Between the vertical carriage of a screw-driving robot and its tool head we need an adapter that lets the head be set at four heights, 10 mm apart.

Datum: x from the middle, z up from the line of the carriage's two 4 mm dowels, which stand at x = ±51.

The carriage offers two narrow faces, x = 46 to 57 on each side and z = -30.5 to 30.5, with M4 threads at x = ±51, z = ±17.5. A fixed cover, 88 wide, lies between them, 7 mm further back.

The head's back plate has M4 holes at x = ±38, in two rows 20 apart, at z = -31.5 and -11.5 in the lowest setting. It also has four pairs of 4 mm dowel holes at x = ±30, 10 apart; the top pair is then at z = -20.5.

The head weighs up to 5 kg. Driving pushes it up with 51 N, 47 mm ahead of this part's front. Make 400 a year.

A flat plate bridges the two carriage faces and passes in front of the cover. I mill it from 6061, 114 mm wide to reach their outer edges, 111 high and 8 thick, with both sides faced because both locate something.

The height setting needs no loose parts. Two columns of six M4 threads, 10 mm apart, take the head's screws at any of the four heights. One fixed pair of dowels enters whichever pair of the head's holes stands opposite, so the head returns to the same line.

Four counterbored M4 screws hold the plate to the carriage, with 4 mm of metal under their heads. They hold it at its back, 8 mm behind the front, so driving tips the plate with 51 N x 55 mm = 2.8 N m. Over screw rows 35 mm apart that is about 80 N on a pair.

The carriage's dowels, 102 mm apart, enter a round hole of 4.03 mm and a slot that points at it, just as wide and drawn out 0.5 mm each way. Two round holes would leave about 0.02 mm for a difference in pitch, while two parts milled to ±0.02 mm can differ by 0.04 mm, so some plates would not go on. The same holds for the head's dowel holes, 60 mm apart, so I ask its designer to draw out one of each pair in the same way.

Below the carriage the plate runs on to z = -80.5 and backs the head there. It has no screws to the carriage there, since a third pair, at z = -52.5, would lie 22 mm below the carriage's faces. Apart from its holes the front is plain, as nothing else enters it.

The model, in CadQuery:

```python
"""Slide plate. Two rows of threads let the head be set higher in steps of 10.

The origin is the middle of the lower edge, on the side of the carriage; the front faces -y. The carriage's dowel line, the brief's datum, lies at z = 80.5.
The constants give heights in the machine, where the lower edge is at 410.
"""

import math
import cadquery as cq

Z_CARRIAGE_Z, Z_CARRIAGE_H = 460, 61
Z_BLOCK_Z = Z_CARRIAGE_Z + Z_CARRIAGE_H / 2
SLIDE_W, SLIDE_LOW, SLIDE_T, SLIDE_SCREW_X, SLIDE_SCREW_Z = 114, 410, 8, 51, (508, 473)
SLIDE_ROW_X, SLIDE_ROW_Z = 38, (459, 469, 479, 489, 499, 509)
FLOAT_DOWEL_X, FLOAT_DOWEL_Z = 30, (470, 460, 450, 440)  # the head's four pairs of holes, in its lowest setting; this plate's one pair of dowels stands at the first
CLEARANCE = {3: 3.4, 4: 4.5, 5: 5.5, 6: 6.6, 8: 9}
COUNTERBORE = {3: 6.5, 4: 8}
DRILL_POINT = 118
LEAD_IN = 0.5
DOWEL_GRIP = 0.02
SMALL_DOWEL, DOWEL_OUT, DOWEL_SPARE, DOWEL_PLAY = 4, 4, 1, 0.03  # a dowel is pressed into one piece and slides into the other
DOWEL_DRIFT = 0.5  # the second dowel of a long pair stands in a slot, which leaves it this much each way
SIDES = (-1, 1)

SLIDE_H = Z_CARRIAGE_Z + Z_CARRIAGE_H - SLIDE_LOW
SLIDE_HOLES = [(side * SLIDE_SCREW_X, z - SLIDE_LOW) for z in SLIDE_SCREW_Z for side in SIDES]
FLOAT_DOWELS = [(side * FLOAT_DOWEL_X, FLOAT_DOWEL_Z[0] - SLIDE_LOW) for side in SIDES]
SLIDE_ROWS = [(side * SLIDE_ROW_X, z - SLIDE_LOW) for side in SIDES for z in SLIDE_ROW_Z]

# The plate, with the holes that go through it from the front
plate = (
    cq.Workplane("XZ")
    .center(0, SLIDE_H / 2)
    .rect(SLIDE_W, SLIDE_H)
    .extrude(SLIDE_T)
    .edges("|Y")
    .fillet(2)
)
sink = SMALL_DOWEL + 2 * LEAD_IN
plate = (
    plate.faces("<Y").workplane(origin=(0, 0, 0))
    .pushPoints(SLIDE_HOLES)
    .cboreHole(CLEARANCE[4], COUNTERBORE[4], 4)
)
plate = (
    plate.faces("<Y").workplane(origin=(0, 0, 0))
    .pushPoints(FLOAT_DOWELS)
    .cskHole(SMALL_DOWEL - DOWEL_GRIP, sink, 90)
)
plate = (
    plate.faces("<Y").workplane(origin=(0, 0, 0))
    .pushPoints(SLIDE_ROWS)
    .hole(4)
)

# For the carriage's pair of dowels: the hole places the piece, and the slot, which points at it, keeps it from turning.
d = SMALL_DOWEL + DOWEL_PLAY
r = d / 2
depth = DOWEL_OUT + DOWEL_SPARE
hole = (
    cq.Workplane("XY")
    .polyline([
        (0, 0),
        (sink / 2, 0),
        (r, r - sink / 2),
        (r, -depth),
        (0, -depth - r / math.tan(math.radians(DRILL_POINT / 2))),
    ])
    .close()
    .revolve(360, (0, 0, 0), (0, 1, 0))
)
slot = (
    hole
    .union(cq.Workplane("XZ").slot2D(2 * DOWEL_DRIFT + sink, sink).extrude(LEAD_IN, taper=45))
    .union(cq.Workplane("XZ").slot2D(2 * DOWEL_DRIFT + d, d).extrude(depth))
)
plate = (
    plate
    .cut(hole.translate((-SLIDE_SCREW_X, 0, Z_BLOCK_Z - SLIDE_LOW)))
    .cut(slot.translate((SLIDE_SCREW_X, 0, Z_BLOCK_Z - SLIDE_LOW)))
)

result = plate
```
